An ejector handle on an electronics card has to turn freely although the screw through its pivot is fully tightened. This part makes that possible. All lengths are from the board's face, along the pivot.

- An M2.5 screw passes through the board, this part and a bracket, and clamps all three.
- The bracket lies from 4.6 to 12.6 mm, with a reamed 4.00 mm hole.
- The handle's eye is 3.7 mm thick with a 5.0 mm bore.
- A wave washer, bore 4.9 mm, sits between eye and bracket and works at 0.4 mm height.
- Eye and washer are put in place first; this part then enters from the board side and must keep them on.
- The eye loads it with up to 115 N across the axis.
- Dry running, a few swings at each card change.
- Needed: 600 a year.

Between board and bracket there are 4.6 mm. Eye and washer use 3.7 + 0.4 = 4.1 mm, which leaves 0.5 mm for a flange against the board. At 7 mm diameter the flange overlaps the eye's 5 mm bore and retains it.

The journal is 4.8 mm in diameter, 0.2 mm under the eye's bore. Its end forms a shoulder on the bracket, so the screw's clamp runs through metal and never pinches the eye.

The shank is 4.03 mm for a 0.03 mm press, with a 0.2 mm lead-in, and ends flush with the bracket. A 2.7 mm bore clears the screw.

The eye's load acts 2.25 mm from the bracket. The shank's section modulus is 5.1 mm³, so bending is 115 × 2.25 / 5.1 = 51 MPa, low for brass C360. Brass also runs dry and turns cleanly; every diameter and the bore come from one chucking.

CAD program (FreeCAD, mm):

```python
"""Pivot bush. The hollow stub that a handle turns on. It is pressed through the bracket, and its flange keeps eye and washer on."""

import FreeCAD as App
import Part
from FreeCAD import Vector

SCREW_X = 12.5
SEAT_D, PRESS, LEAD_IN = 4, 0.03, 0.2  # the bracket's reamed hole; the shank's press and lead-in
CLEAR = 2.7
BOARD_T = 1.6
BOARD_X = 2.3
PARTS_X = BOARD_X + BOARD_T
FLANGE_D, FLANGE_T = 7, 0.5  # of the pivot bush
EYE_BORE = 5
BRACKET_W = 8
BUSH_D, BUSH_L, BUSH_EDGE = EYE_BORE - 0.2, SCREW_X - BRACKET_W / 2 - PARTS_X, 0.1

bush = Part.makeCylinder(FLANGE_D / 2, FLANGE_T)
for d, length, edge in ((BUSH_D, BUSH_L, BUSH_EDGE), (SEAT_D + PRESS, BUSH_L + BRACKET_W, LEAD_IN)):
    stub = Part.makeCylinder(d / 2, length)
    rim = [e for e in stub.Edges if e.BoundBox.ZMin > length / 2]
    bush = bush.fuse(stub.makeChamfer(edge, rim))
hole = Part.makeCylinder(CLEAR / 2, BUSH_L + BRACKET_W + 2, Vector(0, 0, -1))

result = bush.cut(hole).removeSplitter()
Part.show(result)
```
